Please design the bottom of a gel imaging cabinet. It keeps light out of the chamber and carries the feet and two drawer supports.

Its underside is 10 mm above the bench. The side walls are 505 mm apart inside. In front stands a frame that leans back 7°; at the underside's height its inner face is 178.5 mm ahead of the camera axis. The rear flanges' inner faces are 199.5 mm behind that axis, with 1.5 mm radii in the corners. All these neighbours are 1.5 mm steel.

Four rubber feet, 25 mm across with M6 studs, must stay under the body, which begins 180 mm ahead of the axis. Someone may lean on the open door with 100 N. The cabinet is then close to tipping, and the front feet carry nearly all of 36.3 × 9.81 + 100 = 456 N.

Spilt water and ethanol may reach it. We build 300 cabinets a year.

Tipping decides where the feet go. The front pair stands 167 mm ahead of the camera axis, so each 25 mm foot ends at 179.5, half a millimetre inside the body. More than that further forward, and it would stand out from under the body. The rear pair is 176 mm behind the axis, and all four are 224 mm from the middle.

The part is a flat laser-cut sheet of 1.5 mm DC01, 505 × 377.8 mm. It needs no flanges, because side walls and front frame already give upright edges to weld to. Steel suits that weld, and powder coating protects it from spills.

The front edge is cut square although the frame leans. It touches the frame at its top and stands 0.2 mm off below, which the weld fills. The rear corners have 1.5 mm radii to sit in the walls' bends.

The only openings are four 8.7 mm holes. M6 clinch nuts and the feet's studs fill them, so no light enters from below.

CAD program (CadQuery, mm):

```python
"""Floor."""

import math
import cadquery as cq

WIDTH = 508
DEPTH = 381
FOOT_H = 10
LEAN = 7
REAR = 201
T = 1.5
CLINCH_M6 = 8.7
INSIDE = WIDTH / 2 - T
SLOPE, COS = math.tan(math.radians(LEAN)), math.cos(math.radians(LEAN))


def both(size):
    return -size / 2, size / 2


FEET = [(x, y) for x in (REAR - DEPTH + 13, REAR - 25) for y in both(WIDTH - 60)]

front = REAR - DEPTH + T / COS + T * SLOPE
floor = (
    cq.Workplane("XY", origin=(front, 0, FOOT_H))
    .box(REAR - T - front, 2 * INSIDE, T, centered=(False, True, False))
    .edges("|Z and >X")
    .fillet(T)
    .faces(">Z")
    .workplane(origin=(0, 0, 0))
    .pushPoints(FEET)
    .hole(CLINCH_M6)
)

result = floor
```
